- Grips a meter's neutral blade and connects it to a wire. It carries only the meter's voltage circuit.
- Datum: front face of a 2 mm insulating panel, at the meter's mid-height; y up, z out, mm.
- Blade: upright, 2.4 thick, 19 tall, centred at y −36.5; its tip comes to z −24.5.
- A well in the panel receives the jaw: 11 wide, from y −50.2 to −23.8, floor at z −25.5.
- M5 screw from behind the panel at y −13, through a 6.2 hole.
- Wire terminal at y 6.3: M5 screw from the front into a nut held in the panel.
- Meters are plugged in a few times in its life, but it must grip for decades.
- 20,000 a year.

With almost no current, this part is a spring first. Hard-temper brass C260, 0.76 thick, springs and conducts, so strap and jaw are one stamping from a progressive die, tinned.

The strap is 10 wide, lies on the panel, steps down into the well and rests on its floor, which takes the push of the meter. The blade's tip stops 0.2 above the metal.

The step has to fit between the well's square edge at y −23.8 and the blade's edge at −27. Its two bends therefore have an inside radius of 1.2, 1.6 times the thickness, where the other bends have 1.55. The upper one begins at −23.82, past the well's edge, so the strap lies flat; the lower one ends at −26.98, just short of the blade. An upper bend of 1.55 that began at −22.9 would ride on the well's edge and prop the strap up by almost 0.3, which uses up the room under the blade's tip.

Two leaves, 13.5 wide, rise from the strap's floor, close to about 1 mm and flare out again to lead the blade in. A 2.4 blade spreads each by 0.7. As a cantilever 20.6 long, a leaf gives at most 19 N/mm, so 13 N. Its bend and the floor between the leaves flex too, which leaves about 12 N/mm and 8.5 N. Reliefs part the leaves' bends from the strap on either side.

The fixing screw gets a tapped collar 1.2 deep, which sits in the panel's hole and locates the strap. The terminal hole is plain, 5.3, since its thread is in the nut.

CAD program (build123d, mm):

```python
"""Seventh jaw. The strap's underside lies on z = 0."""

from build123d import *

UP = (Align.CENTER, Align.CENTER, Align.MIN)
SIDES = (-1, 1)
T, R = 1.52, 1.5  # defaults for the functions below; this part has STRAP_T and STRAP_R
COLLAR_H = 1.5  # default too; this part has STRAP_COLLAR
ROW = 36.5
SHIELD_TOP = 108.5
STRAP_T, STRAP_R, STRAP_W, STRAP_STEP, SEVENTH_L = 0.76, 1.55, 10, -24.6, 13.5
STEP_R = 1.2  # the step's two bends fit between the well's edge and the meter's blade
STRAP_SCREW_Y, TERMINAL_Y, STRAP_COLLAR = -13, 6.3, 1.2
WELL_Z = 83


def bent(corners, t=T, r=R):
    """Section of a strip that is bent at the corners of its middle line, to one inside radius or one for each."""
    with BuildSketch() as section:
        with BuildLine():
            FilletPolyline(*corners, radius=[each + t / 2 for each in r] if isinstance(r, list) else r + t / 2)
        trace(line_width=t)
    return section.sketch


def collar(d, h=COLLAR_H, t=T):
    Cylinder((d + t) / 2, h, align=UP)
    Cylinder(d / 2, 2 * (h + t), mode=Mode.SUBTRACT)


t, floor, leaf = STRAP_T, WELL_Z - SHIELD_TOP + STRAP_T / 2, (STRAP_W - STRAP_T) / 2
neck = STRAP_W / 2 - t - STRAP_R
with BuildPart() as jaw:
    with BuildSketch(Plane.YZ):
        add(bent([(TERMINAL_Y + 6, t / 2), (STRAP_STEP - 0.8, t / 2), (STRAP_STEP - 0.8, floor), (-49, floor), (-49, floor + 6)],
                 t, [STEP_R, STEP_R, STRAP_R]))
    extrude(amount=STRAP_W / 2, both=True)
    with Locations([(s * (neck + 5), -ROW, floor) for s in SIDES]):  # reliefs
        Box(10, SEVENTH_L + 2.4, 2 * t, mode=Mode.SUBTRACT)
    with BuildSketch(Plane.XZ.offset(ROW)):  # two leaves that grip the meter's neutral blade
        half = [(leaf, floor), (leaf, floor + 8), (0.7, -4.5), (3.2, -0.5)]
        add(bent([(-x, z) for x, z in half[::-1]] + half, t, STRAP_R))
    extrude(amount=SEVENTH_L / 2, both=True)
    with Locations(Pos(0, STRAP_SCREW_Y) * Rot(180, 0, 0)):
        collar(5, STRAP_COLLAR, t)
    with Locations((0, TERMINAL_Y)):
        Hole(2.65)

result = jaw.part
```
